Between a robot's base and the bellows under its lifting deck there is a gap to close, and this cover closes the rear right quarter. Datum is the top of the base plate, at the robot's middle. M4 threads lie at 45 and 160 sideways, 268 and 222 back; a driver reaches them from above. The bellows is an octagon with corners at 208 sideways, 172 back and 125 sideways, 278 back. It stands on a sheet ring 70 up, which reaches 2 beyond it and, as far as 158 back, out to the post; 9 mm holes in the ring lie over the threads. The base's edge below is an arc of 420 radius, 340.5 back at the centre line, running to 197 sideways and 291 back and then slanting to 241 and 200. A post's inner face is 246 sideways and ends 168 back. A belt pulley turns in front of that line, below the ring. The deck's soft edge comes down to 170. Hands lean on the cover and it is wiped daily. Build 40 a year.

This is a shell with feet inside and a ledge on top, so it is printed in PETG, 3 mm thick, and painted. At 40 a year that avoids a mould and needs no bonded fixings.

The wall follows the base's edge and starts 1 above it, which gives an even seam. It is 89 high in the middle and climbs toward the post, to about 129. The low middle leaves 81 under the deck's soft edge, where hands are likeliest. The top edge is rolled on a 16 radius and turns inward to an opening 4 outside the bellows.

Two feet stand on the plate on 14 mm pads, with 4.5 holes for screws put in from above. The cover ends 160 back, so it overlaps the post by 8 and no slot shows. A 3 mm web across that end, from 70 up, keeps fingers from the pulley.

The part in CadQuery (millimetres):

```python
"""Waist rear right. z = 0 is the floor, 383 below the top of the base plate; +y points to the robot's back and -x to its right."""

import math
import cadquery as cq

SKIN = 3  # wall of all covers
SEAM = 1  # gap between covers
CLEAR = {3: 3.4, 4: 4.5, 5: 5.5, 6: 6.6, 8: 9}  # ISO 273 medium
BASE_TOP = 383
END_R, NOSE_Y, CREASE_ANGLE, CREASE_R = 420, 340.5, 28, 30
SIDE_X, SEAM_Y = 241, 200
ARCH_REAR = -168
WAIST_X, WAIST_Z, WAIST_TIP, SCOOP_X, WAIST_R = 245, 472, 520, 133, 16
WAIST_FEET, FOOT_H = ((45, 268), (160, 222)), 10
BELLOWS = ((208, 172), (125, 278))
RING_Z = BASE_TOP + 70


def symmetric(*corners):
    """The corners of an outline from those of its right half."""
    return [*corners, *[(-u, v) for u, v in corners[::-1]]]


def block(x0, x1, y0, y1, z0, z1):
    return cq.Workplane("XY").box(x1 - x0, y1 - y0, z1 - z0, centered=False).translate((x0, y0, z0))


def plan(z, inset):
    """The base from above, drawn at height z: round ends and slanted corners between flat sides, inset from the skin."""
    angle = math.radians(CREASE_ANGLE)
    crease_x = END_R * math.sin(angle)
    crease_y = NOSE_Y - END_R + END_R * math.cos(angle)
    corner_y = crease_y + (SEAM_Y - crease_y) * (WAIST_X - crease_x) / (SIDE_X - crease_x)
    shape = (
        cq.Workplane("XY")
        .workplane(offset=z)
        .moveTo(-crease_x, crease_y)
        .threePointArc((0, NOSE_Y), (crease_x, crease_y))
        .lineTo(WAIST_X, corner_y)
        .lineTo(WAIST_X, -corner_y)
        .lineTo(crease_x, -crease_y)
        .threePointArc((0, -NOSE_Y), (-crease_x, -crease_y))
        .lineTo(-WAIST_X, -corner_y)
        .lineTo(-WAIST_X, corner_y)
        .close()
    )
    return shape.offset2D(-inset) if inset else shape


def octagon(grow):
    """The bellows from above."""
    (x0, y0), (x1, y1) = BELLOWS
    half = [(x0 + grow, y0 + 0.35 * grow), (x1 + 0.5 * grow, y1 + grow)]
    return symmetric(*[(x, -y) for x, y in half[::-1]], *half)


def waist_body(inset):
    """Upright walls on the base's outline, scooped at the ends, with a rolled top edge."""
    rise = (WAIST_TIP - WAIST_Z) / (WAIST_X - SCOOP_X)
    bottom = BASE_TOP + SEAM - inset
    scoop = (
        cq.Workplane("XZ")
        .polyline(symmetric(
            (SCOOP_X + inset / 5, WAIST_Z - inset),
            (300 + inset / 5, WAIST_Z - inset + rise * (300 - SCOOP_X)),
            (300, 700),
        ))
        .close()
        .extrude(400, both=True)
        .edges("|Y")
        .edges("<Z")
        .fillet(40 + inset)
    )
    return (
        plan(bottom, inset)
        .extrude(600 - bottom)
        .edges("|Z")
        .fillet(CREASE_R - inset)
        .cut(scoop)
        .edges()
        .filter(lambda e: e.BoundingBox().zmin > WAIST_Z - 10 and e.BoundingBox().ylen < 500)
        .fillet(WAIST_R - inset)
    )


def waist():
    """The quarter at +x, +y."""
    middle = waist_body(SKIN / 2)
    base = cq.Workplane("XY").workplane(offset=BASE_TOP)
    cover = waist_body(0).cut(waist_body(SKIN)).cut(base.polyline(octagon(4)).close().extrude(600 - BASE_TOP))
    for x, y in WAIST_FEET:
        foot = block(x - 8, x + 8, y - 8, 400, BASE_TOP + SEAM, BASE_TOP + FOOT_H).intersect(middle)
        cover = (
            cover.union(foot)
            .union(base.moveTo(x, y).circle(14 / 2).extrude(2))
            .cut(base.moveTo(x, y).circle(CLEAR[4] / 2).extrude(FOOT_H))
        )
    guard = block(BELLOWS[0][0] + 4, 300, 0, SKIN - ARCH_REAR - 8, RING_Z, 600).intersect(middle)
    cover = cover.union(guard)  # keeps fingers from the lift's pulley
    return cover.intersect(block(SEAM / 2, 300, -ARCH_REAR - 8, 400, 0, 600))


result = waist().mirror("YZ")
```
